One shaft carries everything that turns in our belt-driven alternator. Positions are from the rotor core's middle, plus toward the pulley.

- Rotor core: bore 19 mm, 21.5 mm long, pressed on from the pulley's end.
- Bearing 6202 (bore 15) from +31 to +42, with a 5 mm loose ring behind it.
- Spacer, fan and pulley, bores 15 to 15.1, slide on from +42 to +71.5. Woodruff key 4 × 5, 13 mm in diameter, centred at +62. Then an M14 × 1.5 nut and washer, 11 mm together.
- Bearing 6201 (bore 12) from −63 to −73.
- Sleeve and take-off disc, bore 10.2, to −100.5. The disc's hole has a flat 4.2 mm from the axis. Then an M10 nut and washer, 11 mm together.

The belt pulls 400 N at +69. Torque is 3.6 N m at the rotor and 1 N m at the disc; top speed is 7,500 rpm, overspeed 9,000 rpm. Keep it light. Yearly need: 20,000.

Belt pull sets the strength. It acts 32.5 mm in front of the front bearing's middle, so the 15 mm seat bends with 400 × 32.5 = 13 N m, or 39 MPa. Plain C45 bears that. Each end is turned on a centre, and the bearing seats are ground on the same centres so that they run true to each other.

The core is pushed over a straight knurl up to a 21.5 mm collar. The knurl bites into the sheets and passes the torque without a key.

In front of the bearing the shaft drops to 14.96 mm, so that spacer, fan and pulley slide on. This part ends at +70, 1.5 mm inside the pulley's hub; the nut therefore clamps the hub and not the shaft's own shoulder.

Behind the collar the load is lower, and the shaft thins to 12.5 mm. Left at 19 mm, those 44 mm would weigh 55 g more. It widens to 16.5 mm only as a shoulder for the rear bearing.

A flat 4.1 mm from the axis still drives the disc if its nut should loosen.

The model, in CadQuery:

```python
"""Shaft."""

from math import radians, tan
import cadquery as cq

CORE_L = 21.5
FRONT_BEARING, FRONT_BEARING_Z = (15, 35, 11, 21.4), 31  # 6202, located
REAR_BEARING = (12, 32, 10, 18.4)
REAR_BEARING_Z = 63
FRONT_BEARING_END = FRONT_BEARING_Z + FRONT_BEARING[2]
REAR_BEARING_END = REAR_BEARING_Z + REAR_BEARING[2]
ROTOR_L = CORE_L
PRESS = 0.08  # the shaft's knurl stands 0.2 over the core's bore, and is drawn at its mean height
FAN_Z = 55.5
SLIP = 0.04
KEY_W = 4
KEY_D = 13
KEY_SUNK = 3.5
KEY_X, KEY_Z, KEYSEAT_W = FRONT_BEARING[0] / 2 - KEY_SUNK + KEY_D / 2, FAN_Z + KEY_D / 2, KEY_W - 0.02  # keyseat P9
DISC_Z = 97
SHAFT_FRONT, SHAFT_REAR = 89.5, 114.5
FRONT_THREAD, REAR_THREAD, PILOT_D, PILOT_L = 14, 10, 8, 2.5
SHAFT_D, SHAFT_TAIL_D, SHAFT_COLLAR_D, SHAFT_COLLAR_L = 19, 12.5, 21.5, 2.5
ABUTMENT_D, ABUTMENT_L, ABUTMENT_RAMP = 16.5, 2, 4  # the rear bearing's shoulder
JOURNAL_FIT = 0.01  # the bearing seats are m5
SHAFT_SHOULDER = 26
SHAFT_SEAT_END = 70
RELIEF_D = 11.7
RELIEF_L = 3
UNDERCUT_W, UNDERCUT_DEPTH = 1.5, 0.2  # for the grinding wheel, at each bearing seat's shoulder
FLAT_Y = 4.1
FLAT_FROM = DISC_Z - 1
CENTRE_D, CENTRE_ANGLE = 4, 60  # centre holes


def slope(angle):
    return tan(radians(angle))


def outline(points):
    """A closed outline, (radius, z) for a revolve. A third number rounds that corner."""
    corners = [p[:2] for p in points]
    sketch = cq.Sketch().polygon([*corners, corners[0]])
    for p in points:
        if len(p) == 3:
            corner = cq.selectors.NearestToPointSelector((*p[:2], 0))
            sketch = sketch.reset().vertices(corner).fillet(p[2])
    return sketch.reset()


def to_axis(profile):
    """A turned profile, closed along the axis."""
    return outline([(0, profile[0][1]), *profile, (0, profile[-1][1])])


SHAFT_COLLAR_Z, ABUTMENT_END, SHAFT_REAR_STEP = -ROTOR_L / 2 - SHAFT_COLLAR_L, ABUTMENT_L - REAR_BEARING_Z, 0.5 - REAR_BEARING_END
FRONT_JOURNAL = (FRONT_BEARING[0] + JOURNAL_FIT, SHAFT_SHOULDER, FRONT_BEARING_END - 0.5)  # ground: diameter, shoulder, end
REAR_JOURNAL = (REAR_BEARING[0] + JOURNAL_FIT, -REAR_BEARING_Z, SHAFT_REAR_STEP + 0.7)
THREAD_RELIEF = (RELIEF_D / 2, SHAFT_SEAT_END, SHAFT_SEAT_END + RELIEF_L)  # grooves: radius, shoulder, other side
FRONT_UNDERCUT = (FRONT_BEARING[0] / 2 - UNDERCUT_DEPTH, SHAFT_SHOULDER, SHAFT_SHOULDER + UNDERCUT_W)
REAR_UNDERCUT = (REAR_BEARING[0] / 2 - UNDERCUT_DEPTH, -REAR_BEARING_Z, -REAR_BEARING_Z - UNDERCUT_W)


def shaft_front(grinding_stock=0):
    """From the pulley's end to the collar."""
    crest, seat, slip = FRONT_THREAD / 2, FRONT_JOURNAL[0] / 2 + grinding_stock, (FRONT_BEARING[0] - SLIP) / 2
    knurl, plain = (SHAFT_D + PRESS) / 2, SHAFT_D / 2 - 0.05
    return [(crest - 1, SHAFT_FRONT), (crest, SHAFT_FRONT - 1), (crest, SHAFT_SEAT_END),  # M14 x 1.5
            (slip, SHAFT_SEAT_END - 0.8), (slip, FRONT_BEARING_END),  # pulley, fan and spacer slide on
            (seat, FRONT_JOURNAL[2]), (seat, SHAFT_SHOULDER), (plain - 0.1, SHAFT_SHOULDER), (plain, SHAFT_SHOULDER - 0.2),  # 6202
            (plain, ROTOR_L / 2 + 1), (knurl, ROTOR_L / 2), (knurl, -ROTOR_L / 2, 0.5),  # straight knurl
            (SHAFT_COLLAR_D / 2, -ROTOR_L / 2, 0.3)]  # the core stops here


def shaft_rear(grinding_stock=0):
    """From the disc's end to the collar."""
    pilot, crest, seat, tail = PILOT_D / 2, REAR_THREAD / 2, REAR_JOURNAL[0] / 2, SHAFT_TAIL_D / 2
    return [(pilot, -SHAFT_REAR, 0.6), (pilot, PILOT_L - SHAFT_REAR), (crest, PILOT_L + 0.6 - SHAFT_REAR),  # M10
            (crest, SHAFT_REAR_STEP, 0.5), (seat - 0.3, SHAFT_REAR_STEP),
            (seat + grinding_stock, REAR_JOURNAL[2] + 2 * grinding_stock), (seat + grinding_stock, -REAR_BEARING_Z),  # 6201
            (ABUTMENT_D / 2, -REAR_BEARING_Z, 0.3), (ABUTMENT_D / 2, ABUTMENT_END),
            (tail, ABUTMENT_END + ABUTMENT_RAMP, 1), (tail, SHAFT_COLLAR_Z, 1), (SHAFT_COLLAR_D / 2, SHAFT_COLLAR_Z, 0.3)]


part = (
    cq.Workplane("XZ")
    .placeSketch(to_axis([*shaft_front(), *reversed(shaft_rear())]))
    .revolve(360, (0, 0, 0), (0, 1, 0))
)
for r, shoulder, other in (THREAD_RELIEF, FRONT_UNDERCUT, REAR_UNDERCUT):
    groove = (
        cq.Workplane("XY", origin=(0, 0, shoulder))
        .circle(SHAFT_COLLAR_D / 2)
        .circle(r)
        .extrude(other - shoulder)
    )
    part = part.cut(groove)
for z, inward in ((-SHAFT_REAR, 1), (SHAFT_FRONT, -1)):
    centre = cq.Solid.makeCone(
        CENTRE_D / 2, 0, CENTRE_D / 2 / slope(CENTRE_ANGLE / 2), cq.Vector(0, 0, z), cq.Vector(0, 0, inward)
    )
    part = part.cut(cq.Workplane(obj=centre))
keyseat = cq.Workplane("XZ", origin=(KEY_X, 0, KEY_Z)).circle(KEY_D / 2).extrude(KEYSEAT_W / 2, both=True)
flat = cq.Workplane("XY", origin=(0, FLAT_Y, -SHAFT_REAR)).box(
    REAR_THREAD, REAR_THREAD, SHAFT_REAR - FLAT_FROM, centered=(True, False, False)
)

result = part.cut(keyseat).cut(flat)
```
